- The top ring of a round keg cooler: it ties the walls together and carries the cold well.
- Datum: cabinet axis, front −y, z up from the worktop. Outer radius 136; room from z 299 to 315.5.
- Walls below, at z 309.5: 3.5 mm screws at (±50, −118) and (±57, 116.7). The front wall rises past the ring to z 315.5 over 27.4° either side.
- Well: outer radius 94.7, 4 mm lip radius, flange radius 107 resting at z 312; 2.9 mm screws at (±102.5, 0), (±51, 89), (±17, −101). Hanging load 65 N.
- Foam round the well ends at z 299; warm fan air outside it.
- Tap: two 3 mm screws at (±17, −117.5), round neck 24 across, its axis at z 316, ending at y −112; 40 N may pull at its handle, 120 mm above z 316.
- Catch hooks 7 wide and 3 thick pass at x ±28, their front faces at y −119. To free the lid they swing back 4 mm at the deck, where the ring stops them.
- Rolled side skins, inner radius 135.5, one on each side from 27.6° to 147.4° from the front, their ends folded in, must be held at their top edge.
- Lid gasket 4.6 wide, radius 120.5; in front it runs straight at y −108.8, behind the hooks, and is open for 12.5 either side of the middle, at the tap's neck.
- Yearly need: 30,000.

Everything meets this ring from above or below, so it can be one ABS moulding from a plain open and shut mould. A flat deck, 2.5 mm thick with its top at z 312, takes both the well's flange and the gasket. A lip at the outside rises to z 315.5 and hides the gasket's edge.

The well's 65 N presses its flange onto the deck, and six screws keep it there. Their bosses reach 8.5 mm below the deck, because 2.9 mm screws need more depth than the deck has.

The tap pulls harder: 40 N at 120 mm is 4.8 N·m. Two webs tie its screw bosses to the well's front screws, so that the flange helps to stiffen the deck.

Inside, a thin skirt runs down to the foam at z 299 and keeps warm air off the well's neck. A short wall behind the tap's neck does the same there. Two curved ribs under the deck, 10 mm deep, back the skins.

The part in FreeCAD (millimetres):

```python
"""Rim."""

import math
import FreeCAD as App
import Part
from FreeCAD import Vector

R, WALL, DRAFT = 136, 2.5, 1
FRONT_Y, FRONT_R = -128, 500  # the gently bowed front
SEAM_Z, SEAM = 316, 1
RIM_Z, RIM_TOP = 309.5, SEAM_Z - SEAM / 2
RIM_DECK = RIM_Z + WALL
FRONT_SCREWS, REAR_SCREWS = [(-50, -118), (50, -118)], [(-57, 116.7), (57, 116.7)]
SKIN_BEARING = 87.5
SKIN_HALF = 59.1
FRONT_EDGE = 27.4
LATCH_Y = -119
HOOK_X = 28
HOOK_W = 7
TAP_AT = (0, -155, SEAM_Z)
NECK_R = 12
TAIL_Y = 43
EAR_SCREWS = [(-17, 37.5), (17, 37.5)]
EARS = [(x, TAP_AT[1] + y) for x, y in EAR_SCREWS]
WELL_R = 93.5
WELL_T = 1.2
WELL_LIP = 4
WELL_SCREWS = [(102.5, 0), (51, 89), (-51, 89), (-102.5, 0), *[(x, -101) for x, _ in EARS]]
JACKET_TOP = 299


def peg(d, h):
    """A round boss that narrows from d over h, downward."""
    return Part.makeCone(d / 2, d / 2 - h * math.tan(math.radians(DRAFT)), h, Vector(0, 0, 0), Vector(0, 0, -1))


def pad(length, width, h):
    """The same with a rectangular foot."""
    less = h * math.tan(math.radians(DRAFT))
    feet = []
    for x, y, z in [(length / 2, width / 2, 0), (length / 2 - less, width / 2 - less, -h)]:
        feet.append(Part.makePolygon([Vector(-x, -y, z), Vector(x, -y, z), Vector(x, y, z), Vector(-x, y, z), Vector(-x, -y, z)]))
    return Part.makeLoft(feet, True, True)


def turned(*points, bearings=None):
    """Points (r, z) revolved about z, all round or between two bearings."""
    arc = bearings[1] - bearings[0] if bearings else 360
    outline = Part.makePolygon([Vector(r, 0, z) for r, z in points + points[:1]])
    body = Part.Face(outline).revolve(Vector(0, 0, 0), Vector(0, 0, 1), arc)
    return body.rotated(Vector(0, 0, 0), Vector(0, 0, 1), bearings[0] - 90) if bearings else body


def ring(r0, r1, z0, z1, bearings=None):
    return turned((r0, z0), (r1, z0), (r1, z1), (r0, z1), bearings=bearings)


def column(inset, z0, z1):
    """The cabinet's plan, so far inside its skin."""
    bow = Part.makeCylinder(FRONT_R - inset, z1 - z0, Vector(0, FRONT_Y + FRONT_R, z0))
    return Part.makeCylinder(R - inset, z1 - z0, Vector(0, 0, z0)).common(bow)


def behind_front(z0, z1):
    """What the front panel takes up."""
    room = ring(100, R + 5, z0, z1, (-FRONT_EDGE - 0.1, FRONT_EDGE + 0.1))
    return room.cut(column(WALL + 0.2, z0 - 1, z1 + 1))


inner = WELL_R + WELL_T + WELL_LIP
rim = turned(
    (inner, RIM_DECK), (inner - 2.8, JACKET_TOP + 8), (inner - 2.6, JACKET_TOP), (inner - 0.8, JACKET_TOP), (inner - 0.6, JACKET_TOP + 7.5), (inner + 1, RIM_Z),
    (R, RIM_Z), (R - 0.1, RIM_TOP), (R - WALL, RIM_TOP), (R - WALL - 0.1, RIM_DECK),
)
top_edge = [e for e in rim.Edges if isinstance(e.Curve, Part.Circle) and abs(e.Curve.Radius - (R - 0.1)) < 1e-4]
rim = rim.makeFillet(0.8, top_edge)
rim = rim.cut(behind_front(RIM_Z - 1, RIM_TOP + 1))

# The two ribs that the skins lie on and hook round.
for side in (-SKIN_BEARING, SKIN_BEARING):
    rim = rim.fuse(
        turned(
            (R - 2.6, RIM_Z), (R - 0.65, RIM_Z), (R - 0.75, RIM_Z - 10), (R - 2.4, RIM_Z - 10),
            bearings=(side - SKIN_HALF - 0.52, side + SKIN_HALF + 0.52),
        )
    )

for x, y in WELL_SCREWS + EARS:
    rim = rim.fuse(peg(7, 8.5).translated(Vector(x, y, RIM_Z)))
for x, y in EARS:
    rim = rim.fuse(pad(2, 11, 8.5).translated(Vector(x, y + 8, RIM_Z)))  # webs that tie the tap's ears to the well's flange
# shuts the tap's neck off from the fan's warm air
rim = rim.fuse(pad(2 * EARS[1][0], 2, 8).translated(Vector(0, TAP_AT[1] + TAIL_Y + 1.5, RIM_Z)))

for x, y in WELL_SCREWS + EARS:
    rim = rim.cut(Part.makeCylinder(2.3 / 2, 9.5, Vector(x, y, RIM_DECK - 9.5)))
for x, y in FRONT_SCREWS + REAR_SCREWS:
    rim = rim.cut(Part.makeCylinder(3.8 / 2, WALL, Vector(x, y, RIM_Z)))

# ways for the tap's neck and the latch
for x in (-HOOK_X, HOOK_X):
    rim = rim.cut(Part.makeBox(HOOK_W + 1, 20, 10, Vector(x - (HOOK_W + 1) / 2, LATCH_Y + 7 - 20, RIM_Z)))
rim = rim.cut(Part.makeBox(2 * NECK_R - 0.8, 20, 10, Vector(-NECK_R + 0.4, TAP_AT[1] + TAIL_Y + 0.3 - 20, RIM_Z)))

result = rim.removeSplitter()
Part.show(result)
```
